Inside a plug's steel nose, 68 flat contacts must stand in two rows of 34 at 0.8 mm pitch. They are 0.4 mm wide and 0.2 thick, and the rows' outer faces are 1.5 mm apart. Depths are measured back from the switch panel. The port's springs come from the front and ride on the contacts between depths 0.3 and 1.8; the contacts' front ends are bent 0.3 mm inward.
The nose is D-shaped, 30.6 x 4.4 mm inside, and its flange of 33.8 x 6.6 ends at depth 6. The shell leaves 1.6 mm behind that flange. From there back it has an opening 32 mm wide, which reaches 1.6 mm below the nose's middle and 2 mm above it. A circuit board 30 mm wide and at most 1.1 thick is pushed in from the rear between the contacts' tails, up to depth 7.5, and soldered there. The material must be V-0. We need 100,000 a year.

Pushing in 68 contacts singly is slow and leaves them loose, so the part is moulded round them. PPS-GF40 bears the soldering, shrinks little and is V-0 by nature.

The tongue is 28 mm wide and 1.5 mm thick, flush with the contacts. It starts 1 mm in front of the panel plane, so its plastic covers their bent ends, and a chamfer 0.5 mm long spreads the springs. The tool's comb, which keeps the contacts on pitch, leaves grooves 0.1 mm deep between them. Pins that hold their front ends leave a row of holes in the tip.

Behind the tongue a spigot fills the nose. It is 0.02 mm oversize a side and has six small crush ribs, so the nose stays on during assembly. A plate of 33.8 x 6.6 mm, 1.5 mm thick, lies behind the nose's flange.

Two arms, 4.5 mm long and slotted 1.1 mm, guide the board in before it reaches the tails.

The model, in FreeCAD:

```python
"""Insulator."""

import FreeCAD as App
import Part
from FreeCAD import Vector
from math import cos, radians, sin, tan

DRAFT_OUT = 1
PLAY = 0.1
PIP_R, PIP_PITCH, CRUSH = 0.3, 11, 0.1  # crush ribs on the mouldings, drawn uncrushed
NOSE_W = 31.6
NOSE_H = 5.2
NOSE_R = 1.5
NOSE_SLANT = 15
SHIELD_T = 0.4
FLANGE_Y = 5.6
FLANGE_SIZE = (33.8, 6.6)
SPIGOT_Y = 4
BACK_Y = 7.5
SPIGOT_GRIP = 0.02
TONGUE_Y, TONGUE_W, TONGUE_LEAD = -1, 28, (0.5, 0.2)
GROOVE = 0.1  # between the contacts, where the mould's comb holds them on pitch
ARM_X, ARM_Y, ARM_H, FUNNEL = (14, 15.9), 12, 3, 0.3  # slotted arms guide and carry the board
WAYS, PITCH = 34, 0.8
CONTACT_T, CONTACT_W, CONTACT_R, TAIL_Y = 0.2, 0.4, 0.4, 10.5
ROW_GAP = 1.1  # takes the thickest board; solder fills the rest
TOE_Y, TOE_DROP, TOE_ANGLE, TOE_L = 0.3, 0.3, 35, 0.3  # the toe steps down and lies buried in the tongue
WAIST_Y, WAIST_L, WAIST_W = 5.5, 1.2, 0.25  # keys the contact into the plastic
BOARD_W = 30
CONTACT_XS = [(k - (WAYS - 1) / 2) * PITCH for k in range(WAYS)]


def block(y, width, height, length, x=0, z=0):
    """A box about (x, z) that reaches from depth y to the front."""
    return Part.makeBox(width, length, height, Vector(x - width / 2, y - length, z - height / 2))


def drafted_block(y, width, height, length, spread, x=0):
    """A block that reaches from depth y to the back, where each side stands out by spread."""
    w, h = width / 2, height / 2
    return Part.makeWedge(
        x - w, y, -h, -h - spread, x - w - spread,
        x + w, y + length, h, h + spread, x + w + spread,
    )


def round_corners(solid, radius):
    """Fillet the edges that run along y."""
    edges = [e for e in solid.Edges if abs(e.tangentAt(e.FirstParameter).y) > 0.99]
    return solid.makeFillet(radius, edges)


def d_prism(y, length, grow=0):
    """The nose's keyed outline, wide side up, about its middle, drawn from depth y to the front."""
    angle = 90 - NOSE_SLANT
    width = NOSE_W + NOSE_R / 2 + 2 * grow / tan(radians(angle / 2))
    height = NOSE_H + 2 * grow
    top, bottom = width / 2, width / 2 - height / tan(radians(angle))
    outline = Part.makePolygon([
        Vector(-bottom, y, -height / 2),
        Vector(bottom, y, -height / 2),
        Vector(top, y, height / 2),
        Vector(-top, y, height / 2),
        Vector(-bottom, y, -height / 2),
    ])
    return round_corners(Part.Face(outline).extrude(Vector(0, -length, 0)), NOSE_R + grow)


BEND_R = CONTACT_R + CONTACT_T / 2  # of the contact's middle line
KNEE_Y = TOE_Y - BEND_R * tan(radians(TOE_ANGLE / 2))
HEEL_Y = KNEE_Y - TOE_DROP / tan(radians(TOE_ANGLE))
FOOT_Y = HEEL_Y - (TOE_Y - KNEE_Y)  # from here forward the toe is flat


def make_contact():
    z = (ROW_GAP + CONTACT_T) / 2
    low, half = z - TOE_DROP, CONTACT_T / 2
    inner, outer = CONTACT_R, CONTACT_R + CONTACT_T
    a = radians(TOE_ANGLE)

    def point(y, z):
        return Vector(-CONTACT_W / 2, y, z)

    def heel(r, angle):
        return point(FOOT_Y + r * sin(angle), low + BEND_R - r * cos(angle))

    def knee(r, angle):
        return point(TOE_Y - r * sin(angle), z - BEND_R + r * cos(angle))

    tip_low = point(FOOT_Y - TOE_L, low - half)
    tip_high = point(FOOT_Y - TOE_L, low + half)
    tail_low = point(TAIL_Y, z - half)
    tail_high = point(TAIL_Y, z + half)
    outline = [
        Part.LineSegment(tip_low, heel(outer, 0)),
        Part.Arc(heel(outer, 0), heel(outer, a / 2), heel(outer, a)),
        Part.LineSegment(heel(outer, a), knee(inner, a)),
        Part.Arc(knee(inner, a), knee(inner, a / 2), knee(inner, 0)),
        Part.LineSegment(knee(inner, 0), tail_low),
        Part.LineSegment(tail_low, tail_high),
        Part.LineSegment(tail_high, knee(outer, 0)),
        Part.Arc(knee(outer, 0), knee(outer, a / 2), knee(outer, a)),
        Part.LineSegment(knee(outer, a), heel(inner, a)),
        Part.Arc(heel(inner, a), heel(inner, a / 2), heel(inner, 0)),
        Part.LineSegment(heel(inner, 0), tip_high),
        Part.LineSegment(tip_high, tip_low),
    ]
    wire = Part.Wire([curve.toShape() for curve in outline])
    contact = Part.Face(wire).extrude(Vector(CONTACT_W, 0, 0))
    waist = [
        block(
            WAIST_Y + WAIST_L / 2, CONTACT_W, ROW_GAP, WAIST_L,
            x=side * (WAIST_W + CONTACT_W) / 2, z=ROW_GAP / 2,
        )
        for side in (1, -1)
    ]
    return contact.cut(waist)


def crush_ribs(y, height, length):
    """Three round ribs on the top and three on the bottom of a section, which reach CRUSH past that height."""
    z = height / 2 + CRUSH - PIP_R
    return [
        Part.makeCylinder(PIP_R, length, Vector(k * PIP_PITCH, y - length, side * z), Vector(0, 1, 0))
        for k in (-1, 0, 1)
        for side in (1, -1)
    ]


def make_arm():
    """The slotted arm on the +x side."""
    length = ARM_Y - BACK_Y
    draft = length * tan(radians(DRAFT_OUT / 2))
    slot = drafted_block(BACK_Y, BOARD_W + PLAY, ROW_GAP, length, draft)
    arm = drafted_block(
        BACK_Y, ARM_X[1] - ARM_X[0], ARM_H, length, -draft, x=sum(ARM_X) / 2
    ).cut(slot)
    mouth = []
    for edge in arm.Edges:
        middle = edge.CenterOfMass
        if (
            abs(middle.y - ARM_Y) < 0.1
            and middle.x < ARM_X[1] - FUNNEL
            and abs(middle.z) < ARM_H / 4
        ):
            mouth.append(edge)
    return arm.makeChamfer(FUNNEL, mouth)


def insulator_body():
    """The insulator with its contacts' room filled."""
    face = ROW_GAP / 2 + CONTACT_T
    lead, drop = TONGUE_LEAD
    tongue = block(SPIGOT_Y, TONGUE_W, 2 * face, SPIGOT_Y - TONGUE_Y - lead)
    tip = drafted_block(TONGUE_Y, TONGUE_W - 2 * drop, 2 * (face - drop), lead, drop)
    grooves = [
        block(
            SPIGOT_Y, PITCH - CONTACT_W, 2 * GROOVE, SPIGOT_Y - TONGUE_Y,
            x=(k - WAYS / 2) * PITCH, z=side * face,
        )
        for k in range(WAYS + 1)
        for side in (1, -1)
    ]
    # a row of holes, left by the pins that hold both toes and press the contacts on the steel
    holes = [
        block(FOOT_Y, CONTACT_W, ROW_GAP - 2 * TOE_DROP, FOOT_Y - TONGUE_Y, x=x)
        for x in CONTACT_XS
    ]
    # the spigot grips the shield
    spigot_l = FLANGE_Y + SHIELD_T - SPIGOT_Y
    spigot = (
        d_prism(FLANGE_Y + SHIELD_T, spigot_l, SPIGOT_GRIP - SHIELD_T)
        .multiFuse(crush_ribs(FLANGE_Y + SHIELD_T, NOSE_H - 2 * SHIELD_T, spigot_l))
        .removeSplitter()
    )
    flange = round_corners(
        block(BACK_Y, *FLANGE_SIZE, BACK_Y - FLANGE_Y - SHIELD_T), NOSE_R
    )
    arm = make_arm()
    return (
        tongue.fuse(tip)
        .cut(grooves)
        .cut(holes)
        .fuse(spigot)
        .fuse(flange)
        .fuse(arm)
        .fuse(arm.mirror(Vector(0, 0, 0), Vector(1, 0, 0)))
        .removeSplitter()
    )


contact = make_contact()
contacts = Part.makeCompound([contact.translated(Vector(x, 0, 0)) for x in CONTACT_XS])

result = (
    insulator_body()
    .cut(contacts)
    .cut(contacts.rotated(Vector(0, 0, 0), Vector(0, 1, 0), 180))
    .removeSplitter()
)
Part.show(result)
```
